- Part of the "spring charged" indicator on a circuit breaker's front. The operator must see the flag's colour only when the closing spring is fully charged, whether he stands or crouches.
- The steel cover has a window 16 wide and 22 high. Behind it a clear pane, 42 x 32 x 1.5 mm, is centred on the window.
- The flag is a curved blade 16 mm wide, of 50 mm radius. Its axis lies level with the window's middle, 70 mm behind the cover's inner face.
- The blade moves down past the window. Its leading edge is 3.5 mm above the middle at the spring's dead centre, and 2.6 mm below it when charged, 7 degrees later.
- The mask is carried by the cover, which comes off for service.
- Indoor air up to 40 °C; 2,000 a year.

The window alone would tell the operator too early. It is 22 mm high, so the flag would appear about 9 degrees before dead centre, when the spring could not yet close the breaker. A slit 5 mm high cures that: its upper edge is 2.5 mm above the middle, where the flag arrives about 1 degree after dead centre. When charged, the flag fills the slit.

The slit must lie close to the flag. In the cover, 20 mm in front of it, a view from 30 degrees above would shift the reading by 20 x tan 30° = 11.5 mm. The mask is therefore a Z that carries the slit back to 1.5 mm from the flag.

A plain Z fails a crouching operator. From 30 degrees below, his view past the window's upper edge reaches the mask at 11 + 17.5 x tan 30° = 21.1 mm above the middle, but its face ends at 19 mm, so he sees the flag over it from about 29 degrees before dead centre. So the face has a third fold at its upper end: a lip at the same height that reaches 8 mm forward of the face. It leaves 9.5 mm to the cover and hides the flag up to arctan (8 / 9.5) = 40 degrees from below.

It is laser-cut from 1 mm DC01 and folded three times. The foot lies below the pane and is spot-welded to the cover, so both are coated together. At 22 mm wide, it leaves 3 mm of metal beside each end of the 16 mm slit.

The model, in FreeCAD:

```python
"""Flag mask."""

import FreeCAD as App
import Part
from FreeCAD import Vector

FRONT_X = 310
CHARGE = Vector(240, 263, 0)
FLAG_R = 50
FLAG_W = 16
MASK_T = 1
MASK_W = 22
MASK_SLIT = 5
MASK_LIP = 8  # forward of the face; it hides the flag from a crouching operator
PANE = (42, 32)


def fillet_corners(solid, radius, *corners):
    """Round the edges along Y that pass through the (x, z) corners."""
    edges = [
        e for e in solid.Edges
        if any(e.CenterOfMass.isEqual(Vector(x, 0, z), 1e-4) for x, z in corners)
    ]
    return solid.makeFillet(radius, edges)


def make_flag_mask():
    """A Z with a lip, spot-welded behind the cover (x = 0). Its slit lies close to the charge flag, so that the slit reads nearly the same from above and below."""
    foot, face, web = -MASK_T / 2, CHARGE.x + FLAG_R + 2 - FRONT_X, -PANE[1] / 2 - 3
    t = MASK_T / 2
    outline = [
        (foot + t, web - 14),
        (foot + t, web + t),
        (face + t, web + t),
        (face + t, -web - MASK_T),
        (face + t + MASK_LIP, -web - MASK_T),
        (face + t + MASK_LIP, -web),
        (face - t, -web),
        (face - t, web - t),
        (foot - t, web - t),
        (foot - t, web - 14),
    ]
    points = [Vector(x, -MASK_W / 2, z) for x, z in outline]
    mask = Part.Face(Part.makePolygon(points + points[:1])).extrude(Vector(0, MASK_W, 0))
    # inside and outside of the bends
    mask = fillet_corners(mask, MASK_T, outline[2], outline[3], outline[8])
    mask = fillet_corners(mask, 2 * MASK_T, outline[1], outline[6], outline[7])

    slit = Part.makeBox(2 * MASK_T, FLAG_W, MASK_SLIT,
                        Vector(face - MASK_T, -FLAG_W / 2, -MASK_SLIT / 2))
    slit = slit.makeFillet(1, [e for e in slit.Edges if abs(e.Length - 2 * MASK_T) < 1e-4])
    return mask.cut(slit)


result = make_flag_mask()
Part.show(result)
```
